- Carries an encoder magnet on the rear end of a small motor's shaft.
- Datum: the shaft's 4 mm shoulder.
- Shaft: 3 mm, standing 3.2 mm beyond the shoulder.
- Magnet: disc 6 x 2.5 mm, magnetised across.
- An encoder board faces it 6.2 mm from the shoulder. The magnet's face must lie 0.4 mm from the board.
- A fixed ring with a 9 mm bore surrounds the part.
- Up to 9,000 rpm, both ways, with no load but its own mass.
- It mustn't disturb the magnet's field.
- 600 a year.

Steel round the magnet would draw its field away from the board, so the holder is brass. It is turned from bar with both seats cut in one chucking, which keeps the magnet centred on the shaft.

The length is 5.8 mm: 6.2 to the board less the 0.4 mm gap. The magnet's seat is 2.5 deep, so the magnet ends flush. That leaves 3.3 mm of bore for the 3.2 mm shaft end, and the magnet rests on the brass instead of on the shaft.

Both parts are bonded. The bore is 3.02 mm and the seat 6.1 mm, for a thin film of adhesive. At 7.7 mm outside, the wall round the magnet is 0.8 mm and the holder clears the fixed ring by 0.65 mm.

The model, in CadQuery:

```python
"""Magnet holder. The magnet's face lies at z = 0 and looks toward +z; the shaft's shoulder is at z = -5.8."""

import cadquery as cq

SLIP = 0.02
SMALL_LEAD = 0.2
SHAFT_D = 3
MAGNET_T = 2.5
HOLDER_D = 7.7
HOLDER_L = 5.8
MAGNET_SEAT_D = 6.1

holder = (
    cq.Workplane("XY")
    .circle(HOLDER_D / 2)
    .extrude(-HOLDER_L)
    .faces(">Z")
    .workplane()
    .hole(MAGNET_SEAT_D, MAGNET_T)
    .faces("<Z")
    .workplane()
    .hole(SHAFT_D + SLIP)
)
holder = holder.faces(">Z").edges(cq.selectors.RadiusNthSelector(0)).chamfer(SMALL_LEAD)
holder = holder.faces("<Z").edges(cq.selectors.RadiusNthSelector(0)).chamfer(SMALL_LEAD)

result = holder
```
